- Closes the back of a servo motor over its encoder, and carries the cable connector. Datum: joint face, plus rearward; x across, y up from the shaft.
- Rear plate: spigot 47.97 mm, 4.5 mm long with an O-ring; 2 mm dowel at (-9.8, -24.9) standing out 3.5 mm; M3 threads at (±24.6, 14.3) and (±14.3, -24.6).
- Inside: encoder 36 mm across from 5.5 to 32.5 mm, its plug to 38 mm, loose leads out to 21.2 mm radius. Two screw heads, 4.5 mm across, at (±20.5, 0), reach back to 7.3 mm.
- Connector: 28 mm square base, 27.5 mm above the shaft, centred at 19.5 mm; four M2.5 screws on a 22.6 mm square; 15.9 mm pilot; O-ring 19 x 1.5 under the base.
- Turned by hand with about 2 N·m; coolant splash; 95 °C.
- 12,000 a year.

A deep cup with a flat on top is a natural die casting, and 12,000 a year carries the die. The cup is A380 with a 2.4 mm wall, 43 mm long, tapered 2° so that it leaves the die.

The connector needs a flat, sealed seat. The pad is cast up to 1 mm high and milled to 27.5 mm. Beneath the four screws the metal is about 8 mm thick, enough for blind threads that don't open into the cup. A 16 mm hole takes the pilot and the leads.

The taper brings the wall close to the two screw heads inside, so a cast scallop at each side gives them about 0.5 mm. Outside, the M3 heads sit only 0.3 mm from the cup. Spot faces of 6.4 mm, 0.2 mm deep, give them a flat seat and trim the cast wall, which leaves 0.45 mm.

The mouth is turned to 48 mm for 5 mm, with a lead-in for the O-ring. The 5.5 mm foot follows the plate's outline.

CAD program (CadQuery, mm):

```python
"""Rear cover."""

import math
import cadquery as cq


def slope(degrees):
    return math.tan(math.radians(degrees))


FRAME = 55
LAND = 17  # half the width of each side, between the corner reliefs
RELIEF_R = 5.3  # room for the heads of the mounting bolts
FLUTE_Y, FLUTE_R, FLUTE_DEPTH = 8.1, 5.1, 1.8  # two flutes in each side; the underside is flat
EDGE_R = 0.5
DRAFT = 1
CAST_R = 1
FLOOR_R = 0.7
LEAD_IN = 0.5
BORE = 48
SOCKET_L = 5
M3_CLEAR = 3.4
M25 = 2.5
M25_PITCH = 0.45
COVER_OUT = 24.6
COVER_ALONG = 14.3
COVER_HOLES = [(COVER_OUT, COVER_ALONG), (-COVER_OUT, COVER_ALONG), (-COVER_ALONG, -COVER_OUT), (COVER_ALONG, -COVER_OUT)]
DOWEL_HOLE = (-9.8, -24.9)
DOWEL_CLEAR = 2.3
DOWEL_ROOM = 4
COVER_SPOT_D, COVER_SPOT = 6.4, 0.2  # spot faces, which keep the heads off the cast wall
FLANGE_T = 9
HOUSING_L = 94
PLATE_AT, PLATE_T = FLANGE_T + HOUSING_L, 9
ENCODER_D = 36
TETHER_R = 20.5
TETHER_HOLES = [(TETHER_R, 0), (-TETHER_R, 0)]
COVER_AT, COVER_L, COVER_FOOT, COVER_WALL = PLATE_AT + PLATE_T, 43, 5.5, 2.4
COVER_D, COVER_DRAFT, COVER_END_R = 51.2, 2, 2.5
PAD_W, PAD_DRAFT, PAD_STOCK, PAD_EDGE_R, PAD_BLEND_R = 34.6, 0.8, 1, 2.6, 3
PAD_HOLE, PAD_THREAD_L = 16, 4.6
SCALLOP_D, SCALLOP_L = 5.5, 8.5  # they keep the cast wall off the heads of the spring plate's screws
SWIVEL_AT = 131.5
BASE_PITCH = 22.6


def turned(points):
    """A solid of revolution about z; the points of its outline are (radius, z)."""
    return cq.Workplane("XZ").polyline(points).close().revolve(360, (0, 0, 0), (0, 1, 0))


def drilled(d, depth):
    """A blind hole with the drill's point, up along z, as a solid to subtract."""
    return turned([(0, 0), (d / 2, 0), (d / 2, depth), (0, depth + 0.3 * d)])


def tapped(d, pitch, depth):
    """A blind thread, down along z, with the core hole that goes on under it."""
    core, floor = (d - pitch) / 2, depth + 2 * pitch
    steps = [(0, 0), (d / 2, 0), (d / 2, depth), (core, depth), (core, floor), (0, floor + 0.6 * core)]
    return turned([(r, -z) for r, z in steps])


def body_outline():
    """The fluted square with relieved corners that housing, rear plate and cover foot share."""
    return (
        cq.Sketch()
        .rect(FRAME, FRAME)
        .rarray(2 * LAND + FRAME, 2 * LAND + FRAME, 2, 2)
        .rect(FRAME, FRAME, mode="s")
        .reset()
        .rarray(FRAME + 2 * (FLUTE_R - FLUTE_DEPTH), 2 * FLUTE_Y, 2, 2)
        .circle(FLUTE_R, mode="s")
        .reset()
        .clean()
        .vertices(cq.selectors.BoxSelector((-LAND - 1, -LAND - 1, -1), (LAND + 1, LAND + 1, 1)))
        .fillet(RELIEF_R)
        .reset()
        .vertices(">X or <X or >Y or <Y")
        .fillet(EDGE_R)
        .reset()
    )


def cover_section(z):
    """The cup with its connector pad, as cast, z behind the foot's face."""
    radius, lean = COVER_D / 2 - z * slope(COVER_DRAFT), z * slope(PAD_DRAFT)
    side, top = PAD_W / 2 - lean, FRAME / 2 + PAD_STOCK - lean
    # the blend between cup and pad: its centre, and where it meets the cup
    blend_x = side + PAD_BLEND_R
    blend_y = math.sqrt((radius + PAD_BLEND_R) ** 2 - blend_x**2)
    share = radius / (radius + PAD_BLEND_R)
    x, y = blend_x * share, blend_y * share
    return (
        cq.Workplane("XY", origin=(0, 0, z))
        .moveTo(-side, blend_y)
        .lineTo(-side, top - PAD_EDGE_R)
        .tangentArcPoint((-side + PAD_EDGE_R, top), relative=False)
        .lineTo(side - PAD_EDGE_R, top)
        .tangentArcPoint((side, top - PAD_EDGE_R), relative=False)
        .lineTo(side, blend_y)
        .tangentArcPoint((x, y), relative=False)
        .threePointArc((0, -radius), (-x, y))
        .tangentArcPoint((-side, blend_y), relative=False)
        .close()
        .val()
    )


def cover_room():
    """The inside of the cup, with a scallop at each side."""
    inside, roof, r = COVER_D / 2 - COVER_WALL, COVER_L - COVER_WALL, SCALLOP_D / 2
    scallop = (
        turned([(0, 0), (r + SCALLOP_L * slope(COVER_DRAFT), 0), (r, SCALLOP_L), (0, SCALLOP_L)])
        .faces(">Z")
        .edges()
        .fillet(FLOOR_R)
    )
    room = (
        turned([(0, 0), (inside, 0), (inside - roof * slope(COVER_DRAFT), roof), (0, roof)])
        .faces(">Z")
        .edges()
        .fillet(CAST_R)
    )
    for x, y in TETHER_HOLES:
        room = room.union(scallop.translate((x, y, 0)))
    return room


def cover_casting():
    """The cover before it is machined."""
    cup = cq.Workplane(obj=cq.Solid.makeLoft([cover_section(0), cover_section(COVER_L)], True))
    cup = cup.faces(">Z").edges().fillet(COVER_END_R)
    outline = (
        body_outline()
        .push([(0, LAND + RELIEF_R + FRAME / 2)])
        .rect(FRAME, FRAME, mode="s")
        .reset()
        .clean()
    )
    foot = cq.Workplane("XY").placeSketch(outline).extrude(COVER_FOOT, taper=DRAFT)
    return cup.union(foot).cut(cover_room())


def base_holes():
    return [(x * BASE_PITCH / 2, y * BASE_PITCH / 2) for x, y in ((1, 1), (-1, 1), (-1, -1), (1, -1))]


r, swivel = BORE / 2, SWIVEL_AT - COVER_AT
pad = cq.Plane(origin=(0, FRAME / 2, swivel), xDir=(1, 0, 0), normal=(0, 1, 0))
cover = (
    cover_casting()
    .cut(cq.Workplane(pad).rect(3 * FRAME, 3 * FRAME).extrude(FRAME))
    .cut(turned([(0, 0), (r + LEAD_IN, 0), (r, 2 * LEAD_IN), (r, SOCKET_L), (0, SOCKET_L)]))
    .cut(cq.Workplane("XY").pushPoints(COVER_HOLES).circle(M3_CLEAR / 2).extrude(COVER_FOOT))
    .cut(
        cq.Workplane("XY", origin=(0, 0, COVER_FOOT - COVER_SPOT))
        .pushPoints(COVER_HOLES)
        .circle(COVER_SPOT_D / 2)
        .extrude(COVER_L)
    )
    .cut(drilled(DOWEL_CLEAR, DOWEL_ROOM).translate((*DOWEL_HOLE, 0)))
)

# the way up into the connector, and the threads for its base
way_r, way_l = PAD_HOLE / 2, FRAME / 2 - ENCODER_D / 2
way = turned([(0, 0), (way_r + LEAD_IN, 0), (way_r, -LEAD_IN), (way_r, -way_l), (0, -way_l)])
cover = cover.cut(cq.Workplane(obj=way.val().moved(cq.Location(pad))))
thread = tapped(M25, M25_PITCH, PAD_THREAD_L)
for x, y in base_holes():
    cover = cover.cut(cq.Workplane(obj=thread.translate((x, y, 0)).val().moved(cq.Location(pad))))

result = cover
```
